We need the visible plate of an interior door handle, 20,000 a year. It carries the lever and houses its mechanism. Datum: lever axis, door face.

- A plastic bush, 18.1 mm across, enters from the front. Its 20.6 mm flange sits 13 mm from the door.
- A 36 mm cam disc runs 3.2 to 5.7 mm from the door. Its two opposite noses, 8 mm wide, reach 24 mm radius and must stop 21° either side of vertical, at 360 N each.
- Beyond the cam lies a spiral spring, 2.5 mm wide and 31.8 mm across, centred 1.5 mm above the axis. Its hook needs an anchor 20 mm above the axis that it can't turn on.
- A 33 x 17 x 10 mm euro cylinder passes through, 85 mm below.
- Fixings must avoid the lock case, from 60 mm above to 120 mm below.

Cover old marks of 235 x 38 mm, centred 42.5 mm below the axis. Stay within 290 x 50 mm. Gold colour throughout; a solid plate is too heavy.

Hot forged brass CW617N, polished and lacquered, is gold-coloured throughout. It also forms bosses, hub and hollow back in one piece.

The plate is 262 x 44 x 12 mm. Its webs are 2.5 mm, with solid metal only round the pivot, screws and cylinder collar. Draft is 3° outside and 5° inside.

The working faces are milled. An 18 mm bore grips the bush by 0.1 mm, and the hub is faced at 13 mm. The cam's land lies 5.7 mm from the door, and four flat walls at 21° meet the noses squarely. The spring's well is 33 mm across and reaches 8.5 mm from the door, which leaves the wire 0.3 mm of play across its width and the face 3.5 mm of metal. The anchor is an 11 x 5 mm oblong post, since a hook would turn on a round one.

The cutout clears the cylinder by 0.35 mm a side. Two countersunk holes for M4 screws, 232 mm apart, lie 73.5 mm above and 158.5 mm below the axis.

The model, in FreeCAD:

```python
"""Backplate."""

import math
import FreeCAD as App
import Part
from FreeCAD import Vector

PLATE_L, PLATE_W, PLATE_T = 262, 44, 12
STEP_W, STEP_Z = 4, 7
EDGE_R, CHAMFER = 1, 0.3
CENTRES = 85
PLATE_Y = -CENTRES / 2  # lever and cylinder lie evenly about the plate's middle
CYLINDER_H, CYLINDER_D, CYLINDER_FOOT = 33, 17, 10  # euro profile cylinder, DIN 18252
CYLINDER_PLAY, THROAT_R = 0.35, 2
SCREW_PITCH = 232
SCREWS = [(0, PLATE_Y + side * SCREW_PITCH / 2) for side in (1, -1)]
SCREW_HOLE, SINK_D, SINK_DEPTH = 4.5, 8, 0.5
HUB_D, HUB_Z = 21, PLATE_T + 1  # the narrow ring that the bush's flange sits on
DRAFT, INNER_DRAFT, STOCK = 3, 5, 1  # of the forgings
WALL, LEDGE_Z = 2.5, 3  # hollow back
COLLAR_Z = 2.5  # back of the collar round the cutout
BOSS_D = 10  # screw bosses
PAD_L, PAD_R = 48, 3  # pad round the pivot
WELL_D, WELL_Y, WELL_Z, HOOK_ROOM = 33, 1.5, 8.5, 4.5  # room for the spring and round the post
LAND_D, LAND_Z = 38, 5.7  # land that the cam runs on
STOP_REACH = 29  # the walls that stop the cam run out of the pad
POST_W, POST_SPAN, POST_Y = 5, 6, 20  # oblong, so that the spring's hook can't turn on it
BORE_D = 18  # seat of the bush
STROKE = 42  # degrees down from level
NOSE_W = 8

Z_AXIS = Vector(0, 0, 1)


def lean(height, draft):
    """How far a wall with the given draft leans in over a height."""
    return height * math.tan(math.radians(draft))


def join(parts):
    """The parts as one, without seams."""
    return parts[0].multiFuse(parts[1:]).removeSplitter()


def sector(x, y, z, height, r, top_r, start, sweep):
    """An upright round, or a sector of it from the angle start, of radius r at z and top_r on top."""
    if r == top_r:
        part = Part.makeCylinder(r, height, Vector(), Z_AXIS, sweep)
    else:
        part = Part.makeCone(r, top_r, height, Vector(), Z_AXIS, sweep)
    return part.rotated(Vector(), Z_AXIS, start).translated(Vector(x, y, z))


def bar(y, length, z, height, w, top_w):
    """A straight bar along y, w to either side at z and top_w on top."""
    section = Part.makePolygon([
        Vector(-w, y, z),
        Vector(w, y, z),
        Vector(top_w, y, z + height),
        Vector(-top_w, y, z + height),
        Vector(-w, y, z),
    ])
    return Part.Face(section).extrude(Vector(0, length, 0))


def slot(span, z, height, r, top_r):
    """A round-ended bar along y, with span between the centres of its ends."""
    return join([
        bar(-span / 2, span, z, height, r, top_r),
        sector(0, span / 2, z, height, r, top_r, 0, 180),
        sector(0, -span / 2, z, height, r, top_r, 180, 180),
    ])


def cutout(z, height, grow, draft=0):
    """The cylinder's profile from height z up, larger by grow all round on top and narrower below by the draft."""
    inset = lean(height, draft)
    r = CYLINDER_D / 2 + grow
    w = CYLINDER_FOOT / 2 + grow
    foot = CYLINDER_H - CYLINDER_D / 2 - CYLINDER_FOOT / 2
    # The throat's fillets touch the foot's sides and the round
    throat = math.sqrt((r + THROAT_R) ** 2 - (w + THROAT_R) ** 2)
    x = w + THROAT_R
    angle = math.degrees(math.atan2(throat, x))
    neck = Part.Face(Part.makePolygon([
        Vector(0, 0, z),
        Vector(-x, -throat, z),
        Vector(x, -throat, z),
        Vector(0, 0, z),
    ])).extrude(Vector(0, 0, height))
    for side in (1, -1):
        neck = neck.cut(sector(side * x, -throat, z, height, THROAT_R + inset, THROAT_R, 90, 360))
    profile = join([
        sector(0, 0, z, height, r - inset, r, -angle, 180 + 2 * angle),
        neck,
        bar(-foot, foot - throat, z, height, w - inset, w),
        sector(0, -foot, z, height, w - inset, w, 180, 180),
    ])
    return profile.translated(Vector(0, -CENTRES, 0))


def outline(z, inset, height, draft):
    """The plate's round-ended outline from height z up, smaller by inset all round and narrowing by the draft."""
    r = PLATE_W / 2 - inset
    part = slot(PLATE_L - PLATE_W, z, height, r, r - lean(height, draft))
    return part.translated(Vector(0, PLATE_Y, 0))


def pocket(end, z, height):
    """A pocket from the pad to the round end centred at y = end."""
    inset = lean(height, INNER_DRAFT)
    r = PLATE_W / 2 - STEP_W - WALL
    x = r - PAD_R
    y = PAD_L / 2 + PAD_R
    lip = Part.Face(Part.makePolygon([
        Vector(-x, y, z),
        Vector(-x, y - PAD_R, z),
        Vector(-x, y - PAD_R + inset, z + height),
        Vector(-x, y, z + height),
        Vector(-x, y, z),
    ])).extrude(Vector(2 * x, 0, 0))
    return join([
        bar(y, end - y, z, height, r, r - inset),
        sector(0, end, z, height, r, r - inset, 0, 180),
        lip,
        sector(-x, y, z, height, PAD_R, PAD_R - inset, 180, 90),
        sector(x, y, z, height, PAD_R, PAD_R - inset, 270, 90),
    ])


def post(grow):
    """The post, as high as the well, larger by grow all round."""
    r = POST_W / 2 + grow
    return slot(POST_SPAN, 0, WELL_Z, r, r).rotated(Vector(), Z_AXIS, 90).translated(Vector(0, POST_Y, 0))


def edges_at(part, *heights):
    """The level edges at the given heights."""
    return [
        edge
        for edge in part.Edges
        if edge.BoundBox.ZLength < 0.1 and any(abs(edge.CenterOfMass.z - z) < 0.01 for z in heights)
    ]


def plate_forging():
    """The backplate as forged: solid round the pivot, with stock on its back."""
    floor = PLATE_T - WALL
    plate = outline(-STOCK, 0, STEP_Z + STOCK, DRAFT)
    plate = plate.fuse(outline(STEP_Z, STEP_W, PLATE_T - STEP_Z, DRAFT)).removeSplitter()
    plate = plate.makeFillet(EDGE_R, edges_at(plate, STEP_Z, PLATE_T))

    # Hollow back, stepped like the front
    plate = plate.cut(outline(-STOCK, WALL, LEDGE_Z + STOCK, INNER_DRAFT))
    for side, turn in ((1, 0), (-1, 180)):
        end = (PLATE_L - PLATE_W) / 2 + side * PLATE_Y
        plate = plate.cut(pocket(end, LEDGE_Z, floor - LEDGE_Z).rotated(Vector(), Z_AXIS, turn))
    boss_h = floor + STOCK
    for x, y in SCREWS:
        boss = Part.makeCone(BOSS_D / 2 - lean(boss_h, INNER_DRAFT), BOSS_D / 2, boss_h, Vector(x, y, -STOCK))
        plate = plate.fuse(boss)
    collar = cutout(COLLAR_Z, floor - COLLAR_Z, CYLINDER_PLAY + WALL, INNER_DRAFT)
    plate = plate.fuse(collar).removeSplitter()
    plate = plate.makeFillet(EDGE_R, edges_at(plate, LEDGE_Z, floor))

    # Hub
    hub_h = HUB_Z - PLATE_T
    hub = Part.makeCone(HUB_D / 2, HUB_D / 2 - lean(hub_h, DRAFT), hub_h, Vector(0, 0, PLATE_T))
    return plate.fuse(hub)


stock = Part.makeBox(
    PLATE_W + 2, PLATE_L + 2, STOCK, Vector(-PLATE_W / 2 - 1, PLATE_Y - PLATE_L / 2 - 1, -STOCK)
)
plate = plate_forging().cut(stock)
plate = plate.cut(cutout(0, PLATE_T, CYLINDER_PLAY)).removeSplitter()
rim = [
    edge
    for edge in edges_at(plate, PLATE_T)
    if edge.BoundBox.YMin > -CENTRES - CYLINDER_H and edge.BoundBox.YMax < -CENTRES + CYLINDER_D
]
plate = plate.makeChamfer(CHAMFER, rim)
plate = plate.cut(Part.makeCylinder(BORE_D / 2, HUB_Z))
sink_z = PLATE_T - SINK_DEPTH
for x, y in SCREWS:
    plate = plate.cut(Part.makeCylinder(SINK_D / 2, SINK_DEPTH, Vector(x, y, sink_z)))
    plate = plate.cut(Part.makeCone(0, SINK_D / 2, SINK_D / 2, Vector(x, y, sink_z - SINK_D / 2)))
    plate = plate.cut(Part.makeCylinder(SCREW_HOLE / 2, PLATE_T, Vector(x, y, 0)))

# Land for the cam, and the path of its noses, whose four flat walls are the stops
land = [
    Part.makeCylinder(LAND_D / 2, LAND_Z),
    Part.makeBox(2 * NOSE_W, 2 * STOP_REACH, LAND_Z, Vector(-NOSE_W, -STOP_REACH, 0)),
]
for side in (1, -1):
    nose = Part.makeBox(NOSE_W, 2 * STOP_REACH, LAND_Z, Vector(-NOSE_W / 2, -STOP_REACH, 0))
    land.append(nose.rotated(Vector(), Z_AXIS, side * STROKE / 2))
plate = plate.cut(join(land))

# Well for the spring, round the post
well = Part.makeCylinder(WELL_D / 2, WELL_Z, Vector(0, WELL_Y, 0))
well = join([well, post(HOOK_ROOM)]).cut(post(0))
plate = plate.cut(well)

result = plate.removeSplitter()
Part.show(result)
```
